Needed: 1,000 a year of a member that ties two end plates together along the side of a plastic tub, on a raft. One part should serve both sides. Datum: on the tub's side, midway along it and 47 mm below the rim; x along, z up, "out" away from the wall, in mm.

- End plates: inner faces at x ±215, M4 clearance holes 10 out at z ±15, and 25 out at z 0. Nothing can hold a nut there once assembled. Twelve M4 screws also hold each plate to the tub's end.
- Tub: M4 inserts at x 0 and ±140, z ±15, with moulding scatter.
- Fittings in the wall at z 0: a 25 mm collar at x −25, 10 mm lamps at 62 and 88, a 22 mm switch at 182.
- A 10 mm tube runs along, 18 out at z 26. A lid flange hangs down to z 31.
- A hand on the antennas nods the front plate with 9.8 N m, shared by two of these members and the tub.
- Wet, outdoors.

A channel bent from 1.5 mm 5052-H32 sheet is light and needs no tool. It is 56 mm high, with flanges 11.5 mm deep that pass 1.5 mm inside the tube.

A tab at each end lies against the end plate and carries three clinch nuts, so the screws go in from outside. The tab tapers from 44 to 16 mm to stay under the tube. An M4 clinch nut needs about 7 mm to the edge. The tab is therefore 32 mm deep, which puts its tip 7 mm beyond the outer nut; at 31 mm there would be only 6.

If the tub took no share, 4.9 N m over screws 30 mm apart would pull one with 163 N, about 9 mm from the web's middle. On half the tab's width that is some 180 MPa, close to the sheet's yield of 190. The twelve screws between plate and tub must therefore help: the top four, 56 mm above the lowest, can hold the whole 9.8 N m with 44 N each. The web itself sees only about 3 MPa.

Windows 30 mm high let the fittings through. The tub's screws lie in slots 7 mm long, for its scatter. The holes are symmetrical in height, so the rail turned over fits the other side.

The model, in build123d:

```python
"""Side rail. A channel with a tab at each end; z = 0 lies against the tub. Here z runs out from the tub, and y is the height. Turned over, it suits the other side."""

from build123d import *

PLATE_X = 215
M4_CLEAR = 4.5
SIDE_PILLAR_X = 140
RAIL_H = 56
RAIL_T = 1.5
RAIL_FLANGE = 11.5
RAIL_TAB_W, RAIL_TAB_KNEE, RAIL_TAB_H, RAIL_TAB_TIP = 44, 13, 32, 16  # the tip lies 7 beyond the outer clinch nut
TAB_HOLES = [(10, 15), (10, -15), (25, 0)]
RAIL_WINDOWS, RAIL_WINDOW_H, RAIL_WINDOW_R = [(-196, -150), (-104, -8), (10, 27), (35, 116), (160, 204)], 30, 3
RAIL_SCREW_PITCH, RAIL_SLOT, RAIL_SIGHT_HOLE = 30, 7, 6
CLINCH_M4 = 5.4
BASE = (Align.CENTER, Align.CENTER, Align.MIN)


def outline(corners):
    """A face through corners (x, y) or (x, y, radius)."""
    with BuildSketch() as sketch:
        Polygon(*[c[:2] for c in corners], align=None)
        for x, y, *radius in corners:
            if radius:
                fillet(sketch.vertices().sort_by_distance((x, y, 0))[0], radius[0])
    face = sketch.face()
    return face if face.normal_at().Z > 0 else -face


def about_y(corners):
    return corners + [(-x, y, *r) for x, y, *r in reversed(corners)]


def channel(width, height, t):
    """Section of a U bent from sheet, outside sizes, inner radius t."""
    w = width / 2
    return outline(about_y([(w, 0, 2 * t), (w, height), (w - t, height), (w - t, t, t)]))


RAIL_FLANGE_L = 2 * PLATE_X - 8 * RAIL_T


def rail_openings():
    with BuildSketch() as openings:
        for x0, x1 in RAIL_WINDOWS:
            with Locations(((x0 + x1) / 2, 0)):
                RectangleRounded(x1 - x0, RAIL_WINDOW_H, RAIL_WINDOW_R)
        with GridLocations(SIDE_PILLAR_X, RAIL_SCREW_PITCH, 3, 2):
            SlotOverall(RAIL_SLOT, M4_CLEAR)
        with GridLocations(SIDE_PILLAR_X, 0, 3, 1):
            Circle(RAIL_SIGHT_HOLE / 2)
    return openings.sketch


def rail_tab():
    """Its x runs across the rail, its y away from the tub."""
    with BuildSketch() as tab:
        add(outline(about_y([(RAIL_TAB_W / 2, 0), (RAIL_TAB_W / 2, RAIL_TAB_KNEE, 3), (RAIL_TAB_TIP / 2, RAIL_TAB_H, 3)])))
        with Locations([(across, out) for out, across in TAB_HOLES]):
            Circle(CLINCH_M4 / 2, mode=Mode.SUBTRACT)
    return tab.sketch


with BuildPart() as rail:
    extrude(Plane.XZ * channel(2 * PLATE_X, RAIL_TAB_H, RAIL_T), amount=RAIL_TAB_W / 2, both=True)
    extrude(Plane.YZ * rail_tab(), amount=PLATE_X, both=True, mode=Mode.INTERSECT)
    Box(2 * PLATE_X - 4 * RAIL_T, RAIL_H - 4 * RAIL_T, RAIL_T, align=BASE)
    extrude(Plane.YZ * channel(RAIL_H, RAIL_FLANGE, RAIL_T), amount=RAIL_FLANGE_L / 2, both=True)
    extrude(rail_openings(), amount=RAIL_T, mode=Mode.SUBTRACT)

result = rail.part
```
